This cheek carries the lightly loaded end of a 30 mm tilt pin on a crane-hung lifter, and stops the tilt when the lifter lies flat. From the pin's centre, its footing is a level steel plate 50 mm below; the stop is a 20 mm round peg on the lift bar, lying parallel to the pin, 50 mm to the front and 175 mm above, which the cheek must meet on the peg's front side. The pin brings up to 12 kN and the peg up to 4 kN, the peg reaches 13.5 mm past the cheek's inner face, and 200 a year are wanted for wet, dusty yards.

Both jobs fit in one flat plate: a foot with the pivot hole, and a horn that rises in front of the peg. It is laser-cut from 10 mm S355, which the peg spans with 3.5 mm to spare.

On the pin, 12 kN over 30 x 10 mm is 40 MPa. The horn's stop face stands 60 mm in front of the pin, the peg's centre plus its radius. The horn is 32 mm wide and tops out 195 mm above the pin, 20 mm above the peg's centre.

Its narrow part begins 20 mm below the contact: 4 kN x 20 mm on 10 x 32²/6 mm³ is 47 MPa. Below that the plate widens as the moment grows, down to the pin, then narrows to 100 mm at the foot. There, 225 mm below the contact, 4 kN x 225 mm on 10 x 100²/6 mm³ is 54 MPa, the most that the peg causes and far below the 355 MPa at which S355 yields. 12 mm radii ease the corners above the foot.

The pivot is bored after welding, in line with the other cheek, and the part is zinc plated.

The part in build123d (millimetres):

```python
"""Horn cheek. Its horn stops the bar's peg when the frame is flat.

Drawn lying on its side: the origin is the pin's centre, +Y is up and -X is the front.
"""

from math import radians, tan
from build123d import *

HOUSING_TOP = 130
HEAD_T = 25
HEAD_TOP = HOUSING_TOP + HEAD_T
PIVOT_Z = 205
PIVOT = 30
HORN_T = 10
CHEEK_HALF = 50
HORN_TOP = 400
HORN_W = 32
PEG = 20
PEG_Z = 380
BAR_Y = -50
ON = (Align.CENTER, Align.CENTER, Align.MIN)
Z = Vector(0, 0, 1)


def place(origin, z=Z, x=None):
    return Location(Plane(origin=origin, x_dir=x, z_dir=z))


def rod(d, z0, z1, mode=Mode.ADD):
    with Locations((0, 0, z0)):
        Cylinder(d / 2, z1 - z0, align=ON, mode=mode)


def drill(holes):
    """Cuts drilled holes with their 118 degree points, and flat counterbores; threads stand at the major diameter."""
    for h in holes:
        d = h.get("ream", h["d"])
        with Locations(place(h["at"], h["along"])):
            rod(d, 0, h["depth"], Mode.SUBTRACT)
            if h.get("angle") != 180:
                with Locations((0, 0, h["depth"])):
                    Cone(d / 2, 0, d / 2 / tan(radians(59)), align=ON, mode=Mode.SUBTRACT)
            if "tap" in h:
                rod(h["tap"], 0, h["tap_depth"], Mode.SUBTRACT)


def cheek(t, top, radius, holes=()):
    """A cheek about the tilt axis; top: its corners above the pivot, from back to front."""
    foot = HEAD_TOP - PIVOT_Z
    with BuildPart() as plate:
        with BuildSketch() as blank:
            Polygon((-CHEEK_HALF, foot), (CHEEK_HALF, foot), (CHEEK_HALF, 10), *top, align=None)
            fillet(blank.vertices().filter_by(lambda v: v.Y > foot + 1), radius)
            Circle(PIVOT / 2, mode=Mode.SUBTRACT)
        extrude(amount=t)
        drill(holes)
    return plate.part


face, root, top = BAR_Y - PEG / 2, PEG_Z - PIVOT_Z - PEG, HORN_TOP - PIVOT_Z

result = cheek(HORN_T, [(face, root), (face, top), (face - HORN_W, top), (face - HORN_W, root - HORN_W)], 12)
```
